A robot's drive wheel is pressed to the floor by a spring on an upright rod. This bracket hangs from the chassis plate and anchors the rod's foot.

Datum: a point level with the plate's underside, in the opening for the wheel, whose rear edge is at y = 18; y rearward, z up, mm.

- Plate: two M5 threads at x ±9, y 42.
- Rod: 8 across, M5 thread in its foot. The centre of its foot is at y 6.4, z −52.4, and its top leans 10° forward.
- A rubber pad, 26 across, lies round the rod's foot and needs a flat seat square to the rod.
- The suspension arm moves up and down the rod from the front; keep that side open. Its end surrounds the rod and reaches back to y = 21.
- The tyre's flank is at x = 22 on one side.
- A castor sweeps from y = 46 rearward, below z = −25.
- Nothing may hang below z = −63.
- Pull up the rod: 130 N with the full robot on its drive wheels alone, three times that in shocks.

Make 2,000 a year.

The rod's foot is 52 mm under the plate and the arm comes in from the front, so the bracket reaches down behind the rod and forward under it. That is a Z in side view, laser cut from 4 mm S235 and bent twice. It is tumbled and zinc plated.

The floor slopes 10°, so rod and pad stand square on it and the M5 screw from below pulls straight. The upright leg is 25 mm behind the datum, 2 mm clear of the arm's end and short of the castor's sweep, and the foot runs on to the two plate screws.

Width is 36 mm, which leaves 4 mm to the tyre. The rod pulls 33 mm from where the foot first bears on the plate: 130 × 33/(36 × 4²/6) = 45 MPa. A threefold shock gives 134 MPa, well under the steel's yield of 235. The screw's head ends about 59 mm below the plate.

The model, in OpenSCAD:

```openscad
// Spring stirrup. Hangs from the base plate at z = 0, behind the wheel well; the spring rod stands square on its floor.

$fn = 96;
eps = 0.01;

plate_z = 88;
pivot_z = 42;
// the spring's seat is above the pivot, so rod and spring lean forward: the seat then swings along the rod, not across it
spring_rise = 30;
rod_lean = 10;
// drop: under the spring's seat; leg and foot screws: behind it
stirrup_w = 36;
stirrup_t = 4;
stirrup_drop = 37;
stirrup_leg = 25;
stirrup_foot = 42;
stirrup_pitch = 18;
spring_z = pivot_z + spring_rise;
droop_d = 26;
clear_5 = 5.5;

stirrup_holes = [for (s = [-1, 1]) [s * stirrup_pitch / 2, stirrup_foot]];

function unit(v) = v / norm(v);
function left(v) = [-v.y, v.x];
function heading(v) = atan2(v.y, v.x);

// The points of the bend at b, between a and c: by to the left of a middle line of radius r.
function bend(a, b, c, by, r, steps = 24) =
    let (
        u = unit(b - a),
        w = unit(c - b),
        turn = sign(cross(u, w)),
        centre = b + turn * r * (left(u) + left(w)) / (1 + u * w),
        from = heading(u),
        to = heading(w)
    )
    [for (i = [0 : steps])
        let (h = from + (to - from) * i / steps)
        centre + (by - turn * r) * [-sin(h), cos(h)]];

// The line that runs by to the left of points, with its corners rounded.
function parallel(points, by, r) =
    let (n = len(points) - 1)
    [
        points[0] + by * left(unit(points[1] - points[0])),
        for (k = [1 : n - 1]) each bend(points[k - 1], points[k], points[k + 1], by, r),
        points[n] + by * left(unit(points[n] - points[n - 1]))
    ];

// The section of sheet t thick that follows the polyline middle, with an inside radius of t.
module bent(middle, t) {
    one = parallel(middle, t / 2, 1.5 * t);
    other = parallel(middle, -t / 2, 1.5 * t);
    polygon(concat(one, [for (i = [len(other) - 1 : -1 : 0]) other[i]]));
}

module bore(places, d, z0, z1) {
    for (p = places)
        translate([p.x, p.y, min(z0, z1) - eps])
            cylinder(d = d, h = abs(z1 - z0) + 2 * eps);
}

t = stirrup_t;
floor_drop = stirrup_drop + t / 2;
toe_reach = droop_d / 2 + 1;
toe = [
    floor_drop * sin(rod_lean) - toe_reach * cos(rod_lean),
    spring_z - plate_z - floor_drop * cos(rod_lean) - toe_reach * sin(rod_lean)
];
heel = toe.y + (stirrup_leg - toe.x) * tan(rod_lean);

difference() {
    rotate([90, 0, 90])
        linear_extrude(height = stirrup_w, center = true)
            bent([toe, [stirrup_leg, heel], [stirrup_leg, -t / 2], [stirrup_foot + 9, -t / 2]], t);

    translate([0, 0, spring_z - plate_z])
        rotate([rod_lean, 0, 0])
            translate([0, 0, -floor_drop])
                cylinder(d = clear_5, h = 2 * t, center = true);

    bore(stirrup_holes, clear_5, -t, 0);
}
```
